On top of a servo motor, this box houses the joint between the winding leads and a lid that carries the power receptacle. Positions are from the box's centre, rearward and across; heights are from its underside.

- Housing: M5 screws at (±37, ±27), reached from inside.
- Earth: a 10 mm spacer at (24.5, 26) passes through to the housing without relying on the box.
- Leads: a grommet for a 20 mm hole at (27.5, 0).
- Lead socket: 26 high, held from below by countersunk M3 screws at (−1.5, ±10.16).
- Lid: flat steel with four M4 screws. Solder cups hang 17 below it, and 5 mm leads bend at 15 radius between cups and socket.
- Room: 70 forward, 65 rearward.
- IP65, about 100 °C.
- 3,000 a year.

A deep open box with screw posts and a sealing edge suits die casting in A380 at 3,000 a year. The mouth lies in the parting. The outside narrows toward the foot by 2 degrees and the inside by 1.2, so the wall goes from 4 mm at the mouth to about 3 mm at the floor, which is also 3 mm.

The box is 107 × 78 mm at the mouth and 69 mm high. That leaves 69 − 17 − 29 = 23 mm between the socket's top and the solder cups, enough for the leads' 15 mm bends.

Four corner posts take the M4 threads, 10 mm deep. A rebate 1 mm deep and 2.6 mm wide runs round the mouth for a soft seal. The lid lands on the metal lip inside it, so the seal can't be crushed.

The earth spacer's hole is 11 mm, so the spacer stands clear of the casting and its paint.

The model, in CadQuery:

```python
"""Terminal box."""

import math
import cadquery as cq

PITCH = {3: 0.5, 4: 0.7, 5: 0.8, 6: 1, 8: 1.25, 10: 1.5, 16: 2}
TAP_DRILL = {3: 2.5, 4: 3.3, 5: 4.2, 6: 5, 8: 6.8, 10: 8.5, 16: 14}
CLEAR = {3: 3.4, 4: 4.5, 5: 5.5, 6: 6.6, 8: 9}
DRILL_POINT = 140
DIE_STOCK = 0.5
FOAM_GAP = 1
LEAD_AT = 261
BOX_AT, BOX_L, BOX_W, BOX_H, BOX_R, BOX_DRAFT = 233.5, 107, 78, 69, 4, 2
BOX_WALL, BOX_RIM, BOX_REBATE, BOX_CORE_DRAFT, LID_BOSS_R, LID_THREAD = 3, 4, 2.6, 1.2, 3.8, 10
BOX_SCREWS = [(i * 37, j * 27) for i in (-1, 1) for j in (-1, 1)]
EARTH_SCREW = (24.5, 26)
EARTH_HOLE = 11
LID_SCREW_X, LID_SCREW_Y = 48, 33.3
LID_SCREWS = [(i * LID_SCREW_X, j * LID_SCREW_Y) for i in (-1, 1) for j in (-1, 1)]
GROMMET_HOLE = 20
LEAD_SOCKET_AT = 221
LEAD_PITCH = 10.16
LEAD_SOCKET_L = 22
LEAD_SOCKET_SCREWS = [(LEAD_SOCKET_L / 2, side * LEAD_PITCH) for side in (-1, 1)]
SINK_M3 = 6.72


def lean(depth, degrees):
    return depth * math.tan(math.radians(degrees))


def point_length(d):
    return lean(d / 2, 90 - DRILL_POINT / 2)


def drill_depth(d, thread):
    return thread + 3 * PITCH[d]


def tapped(d, thread):
    """A blind coarse thread, from z = 0 down."""
    drill, depth = TAP_DRILL[d], drill_depth(d, thread)
    return (
        cq.Workplane("XZ")
        .polyline([
            (0, 0),
            (d / 2, 0),
            (d / 2, -thread),
            (drill / 2, -thread),
            (drill / 2, -depth),
            (0, -depth - point_length(drill)),
        ])
        .close()
        .revolve(360, (0, 0, 0), (0, 1, 0))
    )


def rounded_rect(length, width, radius):
    return cq.Sketch().rect(length, width).vertices().fillet(radius)


def box_mouth(z, inset):
    """The opening of the box, between the four corner posts."""
    rim_x, rim_y = BOX_L / 2 - BOX_RIM - inset, BOX_W / 2 - BOX_RIM - inset
    x, y = LID_SCREW_X - LID_BOSS_R - inset, LID_SCREW_Y - LID_BOSS_R - inset
    points = [
        (rim_x, -y), (rim_x, y), (x, y), (x, rim_y),
        (-x, rim_y), (-x, y), (-rim_x, y), (-rim_x, -y),
        (-x, -y), (-x, -rim_y), (x, -rim_y), (x, -y),
    ]

    def at_rim(v):
        return abs(v.X) > rim_x - 0.01 or abs(v.Y) > rim_y - 0.01

    mouth = cq.Wire.makePolygon([cq.Vector(px, py, z) for px, py in points], close=True)
    mouth = mouth.fillet2D(2.8 + inset, [v for v in mouth.Vertices() if not at_rim(v)])
    return mouth.fillet2D(2.45 - inset, [v for v in mouth.Vertices() if at_rim(v)])


def box_lip_size():
    """The lip that the lid bears on; the sponge lies in the rebate round it."""
    return BOX_L - 2 * BOX_REBATE, BOX_W - 2 * BOX_REBATE, BOX_R - BOX_REBATE


def box_room():
    """What the die's core forms."""
    top = BOX_H + DIE_STOCK
    floor = box_mouth(BOX_WALL, lean(top - BOX_WALL, BOX_CORE_DRAFT))
    room = cq.Solid.makeLoft([floor, box_mouth(top, 0)], True)
    return cq.Workplane(obj=room).faces("<Z").edges().fillet(0.9)


def box_outline(z):
    inset = lean(BOX_H + DIE_STOCK - z, BOX_DRAFT)
    outline = rounded_rect(BOX_L - 2 * inset, BOX_W - 2 * inset, BOX_R - inset)
    return outline.moved(cq.Location(cq.Vector(0, 0, z)))


def box_casting():
    return (
        cq.Workplane("XY")
        .placeSketch(box_outline(0), box_outline(BOX_H))
        .loft(ruled=True)
        .cut(box_room())
    )


def lead_socket_screws():
    return [(LEAD_SOCKET_AT - BOX_AT + x, y) for x, y in LEAD_SOCKET_SCREWS]


def floor_holes(points, diameter):
    return cq.Workplane("XY").pushPoints(points).circle(diameter / 2).extrude(BOX_WALL + 1)


rebate = (
    cq.Workplane("XY", origin=(0, 0, BOX_H - FOAM_GAP))
    .placeSketch(cq.Sketch().rect(2 * BOX_L, 2 * BOX_W).face(rounded_rect(*box_lip_size()), mode="s"))
    .extrude(FOAM_GAP)
)

sink = cq.Solid.makeCone(SINK_M3 / 2, 0, SINK_M3 / 2)
sinks = cq.Workplane("XY").pushPoints(lead_socket_screws()).eachpoint(lambda loc: sink.moved(loc))

lid_thread = tapped(4, LID_THREAD).val()
lid_threads = (
    cq.Workplane("XY", origin=(0, 0, BOX_H))
    .pushPoints(LID_SCREWS)
    .eachpoint(lambda loc: lid_thread.moved(loc))
)

box = (
    box_casting()
    .cut(rebate)
    .cut(floor_holes(BOX_SCREWS, CLEAR[5]))
    .cut(floor_holes([EARTH_SCREW], EARTH_HOLE))
    .cut(floor_holes([(LEAD_AT - BOX_AT, 0)], GROMMET_HOLE))
    .cut(floor_holes(lead_socket_screws(), CLEAR[3]))
    .cut(sinks)
    .cut(lid_threads)
)

result = box
```
